A welding carriage hangs on a plate's top edge by two rollers. Each roller's axle is held by an upright bar that slides in a guide, so that the height can be set. Design the bar; 600 a year.

Datum: the roller's axis and the bar's face toward the plate. The axle ends in a spigot, 10 mm thick and 12 mm long, square to that face, with an M4 thread in its end. The plate's edge carries the roller 26 to 32 mm in front of the face, with up to 130 N.

The guide is a square socket, 16.1 mm wide and 44 mm long. Its upper end lies 5.5 mm below the roller's axis at the lowest setting and 75.5 mm below it at the highest. A hand screw presses on the bar from the side. The deck lies 141.5 mm below the axis at the lowest setting. Expect dust and spatter.

At the highest setting the guide's lower end is 75.5 + 44 = 119.5 mm below the roller's axis, and the bar should still fill it. I run the bar 138.5 mm down, which leaves 19 mm over and stays 3 mm off the deck at the lowest setting. With 7.5 mm above the axis it is 146 mm long.

The section is 16 mm square, with 0.1 mm of play in the socket. Strength isn't the issue: 130 N about 37 mm from the bar's middle is 4.8 N m, and 16³/6 = 683 mm³ below the bore gives 7 MPa. So anodised 6061 does, milled to length and bored.

The spigot's seat is 10 mm wide and 12 deep, with 3 mm of wall on either side. An M4 countersunk screw from behind draws the spigot home through the remaining 4 mm, and its head stays flush, so nothing stands out behind. The head never enters the guide: its countersink reaches 4.5 mm below the axis, which leaves 1 mm at the lowest setting.

CAD program (OpenSCAD, mm):

```openscad
// Roller bar. x is up and z points toward the plate; the origin is where the roller's axis meets the bar's face.

$fn = 96;

eps = 0.01;
clearance_m4 = 4.5;
sunk_head = 2.24;
lead_in = 0.5;
bar = 16;
bar_l = 146;
bar_head = 7.5;
neck_d = 10;
neck_seat = 12;

// Cutters open at z = 0 and go down.
module hole(d, depth) {
    translate([0, 0, -depth])
        cylinder(h = depth + eps, d = d);
}

// A 45 degree cone, d wide at z = 0.
module cone(d) {
    translate([0, 0, -d / 2])
        cylinder(h = d / 2 + eps, r1 = 0, r2 = d / 2 + eps);
}

module countersunk(m, clearance, through) {
    hole(clearance, through);
    cone(sunk_head * m);
}

// Bore with a lead-in.
module seat(d, depth) {
    hole(d, depth);
    cone(d + 2 * lead_in);
}

difference() {
    translate([bar_head - bar_l, -bar / 2, -bar])
        cube([bar_l, bar, bar]);

    seat(neck_d, neck_seat);

    translate([0, 0, -bar])
        rotate([180, 0, 0])
            countersunk(4, clearance_m4, bar);
}
```
